- A yearly 80 plates, one on the rear of each outdoor robot, to carry its name and number.
- Lettering, added later: one line up to 140 mm long and 30 high, to be read from some metres behind.
- Datum: the lower edge of the robot's rear face, at its centre. The flat field there is 250 mm wide and 97 high, and leans 4.5° from upright.
- The plate's middle sits 53 mm up this face.
- The wall is printed plastic, 3 mm thick, and can be given a pocket.
- No load but wind, rain, sun and wiping; nothing should catch a cloth.

The lettering asks for 140 x 30 mm. I give it a plate of 160 x 54, which leaves 10 mm at each end and 12 above and below. With its middle 53 mm up the face, the plate runs from 26 to 80 mm and stays on the flat field.

Black acrylic suits weather and wiping, and it is coloured right through, so the cut edges need no paint. At 2 mm it is stiff enough to stay flat on a bond over its whole back, and thin enough to sit flush in a pocket. No screw heads interrupt the lettering.

The laser cuts it from sheet. Corners of radius 3 fit a pocket that is printed with the same rounding and leave no point to lift. Both faces are plain, since the lettering comes later.

The part in build123d (millimetres):

```python
"""Name plate, drawn about the middle of its back, which lies 53 mm up the rear face from the datum and 2 mm beneath that face, on the pocket's floor: x along the plate, y up the face, z outward."""

import math
from build123d import *

def border(corners):
    """A closed wire through corners (x, y) or (x, y, radius)."""
    runs = []
    for before, here, after in zip(corners[-1:] + corners[:-1], corners, corners[1:] + corners[:1]):
        p, r = Vector(*here[:2]), here[2] if len(here) > 2 else 0
        a, b = (Vector(*before[:2]) - p).normalized(), (Vector(*after[:2]) - p).normalized()
        half = math.acos(max(-1, min(1, a.dot(b)))) / 2
        runs.append([p + a * (r / math.tan(half)), p + (a + b).normalized() * (r / math.sin(half) - r), p + b * (r / math.tan(half))] if r else [p])
    edges = []
    for run, following in zip(runs, runs[1:] + runs[:1]):
        if len(run) > 1:
            edges.append(Edge.make_three_point_arc(*run))
        if (following[0] - run[-1]).length > 1e-6:
            edges.append(Edge.make_line(run[-1], following[0]))
    return Wire(edges)


def sketch(corners, plane=Plane.XY):
    """The face inside such an outline, looking along the plane's normal."""
    face = Face(border(corners))
    return plane * (face if face.normal_at().Z > 0 else -face)


def box_of(x0, x1, y0, y1, r=0):
    return [(x0, y0, r), (x1, y0, r), (x1, y1, r), (x0, y1, r)]


PLATE_W = 160
PLATE_H = 54
PLATE_T = 2
PLATE_OUTLINE = box_of(-PLATE_W / 2, PLATE_W / 2, -PLATE_H / 2, PLATE_H / 2, 3)

with BuildPart() as plate:
    extrude(sketch(PLATE_OUTLINE), PLATE_T)

result = plate.part
```
